Feeder cables climb the sides of a switchboard's cable room and must be tied at several heights. Design the rail they are tied to.

- It spans 450 between two uprights. Their facing flanges have 5 mm holes at 25 pitch in height, 12.5 inside the frame's side, for 6.3 tapping screws.
- The next cabinet stands against the frame's side, so nothing may project past it.
- At some places one end passes a notch in a sheet wall, 50 high and reaching 26 in from the frame's side.
- Cables come at any place along the rail, on ties or on clamps held by the same 6.3 screws.
- Load: with neutral and earth cores as large as the phases, all feeders together hold 3,650 mm² of copper, 32.5 kg/m. Insulation and sheaths add about 30%, which makes 42 kg/m. With 600 between rails, that is 247 N.
- Visible parts match the painted frame.
- 4,800 a year.

A tie needs something to loop round, so the rail's web has nine slots of 34 x 11 at 50 pitch, and a tie goes round the 16 mm bridge between two of them. Rows of 5 mm holes at 25 pitch above and below take the clamps' screws.

It is laser-cut and folded from 1.5 mm steel, then powder-coated like the frame. The web is 48 high and stands 24 inside the frame's side, so it passes the 50 x 26 notch. A top flange and a 14 mm lip stiffen it. The lip stops 1 short of the frame's side, clear of the next cabinet.

The underside stays open, so that the end screws can be brought in from below. Each end tab has two 6.6 holes at 25 pitch, matching the uprights.

Counting only the web, less a slot and two holes, 247 N at mid-span gives 247 x 450/4/395 = 70 MPa at its lower edge.

The part in build123d (millimetres):

```python
"""Long slotted rail."""

import math
from build123d import *

DEPTH = 950
SHEET = 1.5
WEB = 50
FLANGE = 25
PITCH = 25
HOLE_LINE = FLANGE / 2
FLANGE_HOLE = 5
MID_Y = 400  # front face of the middle uprights
WALL_Y = MID_Y + WEB  # front face of the back wall
RAIL_HIGH, RAIL_LIP, RAIL_SLOT, RAIL_SLOT_Z, RAIL_HOLE_ROWS = 48, 14, (34, 11), -3, 27
RAIL_SETBACK, RAIL_TAB_END, RAIL_TOP_INSET = 1, 3, 8
FRAME_CLEAR = 6.6  # tapping screw 6.3
SIDES = (-1, 1)


def outline(*corners):
    """A polygon; a corner's third number is its radius."""
    with BuildSketch(mode=Mode.PRIVATE) as sketch:
        Polygon(*[corner[:2] for corner in corners], align=None)
        for radius in {corner[2] for corner in corners if len(corner) == 3}:
            spots = [corner[:2] for corner in corners if corner[2:] == (radius,)]
            fillet([v for v in sketch.vertices() if any(math.dist((v.X, v.Y), spot) < 1e-4 for spot in spots)], radius)
    return sketch.sketch


def folded(path, thick, radius=None):
    """The section of a bent sheet. path follows one face from corner to corner, with the metal on its left."""
    radius = radius or thick
    ways = [(Vector(b) - Vector(a)).normalized() for a, b in zip(path, path[1:])]
    near, far = [], []
    for point, before, after in zip(path, ways[:1] + ways, ways + ways[-1:]):
        across = Vector(point) + Vector(0, 0, 1).cross(before + after) * (thick / (1 + before.dot(after)))
        turn = before.cross(after).Z
        radii = ((), ()) if abs(turn) < 1e-9 else ((radius + thick,), (radius,))[:: 1 if turn > 0 else -1]
        near.append((*point, *radii[0]))
        far.append((across.X, across.Y, *radii[1]))
    return outline(*near, *far[::-1])


def circles(spots, diameter):
    with BuildSketch(mode=Mode.PRIVATE) as sketch:
        with Locations(*spots):
            Circle(diameter / 2)
    return sketch.sketch


def slots(spots, long, wide, angle=0):
    with BuildSketch(mode=Mode.PRIVATE) as sketch:
        with Locations(*spots):
            SlotOverall(long, wide, rotation=angle)
    return sketch.sketch


def grid(middle, pitch, count):
    return [(middle[0] + (i - (count[0] - 1) / 2) * pitch[0], middle[1] + (k - (count[1] - 1) / 2) * pitch[1]) for i in range(count[0]) for k in range(count[1])]


def pad(sketch, axis, start, end, mode=Mode.ADD):
    """Extrudes a sketch along an axis. Its coordinates are the other two, in the order x, y, z."""
    start, end = sorted((start, end))
    plane = {"x": Plane.YZ.offset(start), "y": Plane.XZ.offset(-end), "z": Plane.XY.offset(start)}[axis]
    return extrude(plane * sketch, amount=end - start, dir=plane.z_dir, mode=mode)


def cut(sketch, axis, start, end):
    pad(sketch, axis, start, end, Mode.SUBTRACT)


length = DEPTH - WEB - WALL_Y

half, back, low, top = length / 2, FLANGE - RAIL_SETBACK, -RAIL_HIGH / 2, RAIL_HIGH / 2
with BuildPart() as rail:
    pad(folded([(half, RAIL_TAB_END), (half, back), (-half, back), (-half, RAIL_TAB_END)], SHEET), "z", low, top - 3 * SHEET)
    pad(folded([(back, low), (back, top), (RAIL_SETBACK, top), (RAIL_SETBACK, top - RAIL_LIP)], SHEET), "x", RAIL_TOP_INSET - half, half - RAIL_TOP_INSET)
    cut(circles([(HOLE_LINE, side * HOLE_LINE) for side in SIDES], FRAME_CLEAR), "x", -half, half)
    cut(slots(grid((0, RAIL_SLOT_Z), (2 * PITCH, 0), (length // (2 * PITCH), 1)), *RAIL_SLOT), "y", back - SHEET, back)
    cut(circles(grid((0, RAIL_SLOT_Z), (PITCH, RAIL_HOLE_ROWS), (length // PITCH - 1, 2)), FLANGE_HOLE), "y", back - SHEET, back)

result = rail.part
```
